On a hand folder the sheet is drawn against two front stops, which set the flange's width. Each has a level sliding rod under the bed and an upright finger; this is the finger.

Datum: the fold axis; the table lies 1.5 mm below it.
- The rod is 15 mm square, with its centre line 191 mm below the axis. The finger rises from its front end.
- The finger's rear face gauges the sheet's edge, and should stand at least 10 mm above the table.
- At one setting, with that face 177 mm in front of the axis, the folding leaf swings past. Its body sweeps a radius of 174 mm and its handle everything beyond 290 mm; the finger must fit between.
- A 50 N push at table height may bend it 0.5 mm. A knock may reach 250 N.
- 600 a year.

The finger is a slim post, pushed near its top. I take the rod's own size, 15 × 15 mm square tube with a 2 mm wall, and join the two with a 45 degree mitre. The corner is then no wider than the rod and shows no open end.

From the corner of the centre lines it is 210 mm long. Its square-cut top ends 19 mm above the fold axis, or 20.5 mm above the table, so a slightly buckled edge still meets it.

At the gauge setting it occupies 177 to 192 mm in front of the axis. The leaf's body passes with 3 mm to spare, and the lowest outer corner, 276 mm from the axis, stays inside the handle's sweep.

A push of 50 N bends the post about 0.2 mm. A knock of 250 N gives about 130 MPa above the rod, which S355 takes without a set. Two saw cuts finish the piece.

The model, in CadQuery:

```python
"""Stop upright, lying along x: its origin is the corner of the centre lines, 191 below the fold axis; its top is at +x, and its gauging face looks to +z."""

from math import radians, tan
import cadquery as cq

TABLE_H = -1.5  # names in _H are heights from the fold axis
BED_TUBE = (80, 80, 5, 8)
SLEEVE_TUBE = (20, 20, 2, 3)
STOP_TUBE = (15, 15, 2, 3)
STRIP_T = 10
BED_TOP_H = TABLE_H - STRIP_T
BED_BOTTOM_H = BED_TOP_H - 2 * BED_TUBE[1]
STOP_TOP_H = 19
PACKER_T = 10
SLEEVE_H = BED_BOTTOM_H - PACKER_T - SLEEVE_TUBE[1] / 2
STOP_H = SLEEVE_H + 0.5  # the lock screw lifts the rod against the sleeve's top wall
CORNER_BEVEL = 45

width, height, wall, radius = STOP_TUBE
length = STOP_TOP_H - STOP_H

spare = 100
stock = cq.Workplane("YZ", origin=(-spare, 0, 0))
bore = (
    stock.rect(width - 2 * wall, height - 2 * wall)
    .extrude(length + spare)
    .edges("|X")
    .fillet(radius - wall)
)
tube = stock.rect(width, height).extrude(length + spare).edges("|X").fillet(radius).cut(bore)

reach = 2 * spare
run = reach * tan(radians(CORNER_BEVEL))
corner = (
    cq.Workplane("XZ")
    .polyline([(-run, -reach), (run, reach), (-run, reach)])
    .close()
    .extrude(width, both=True)
)

result = tube.cut(corner)
```
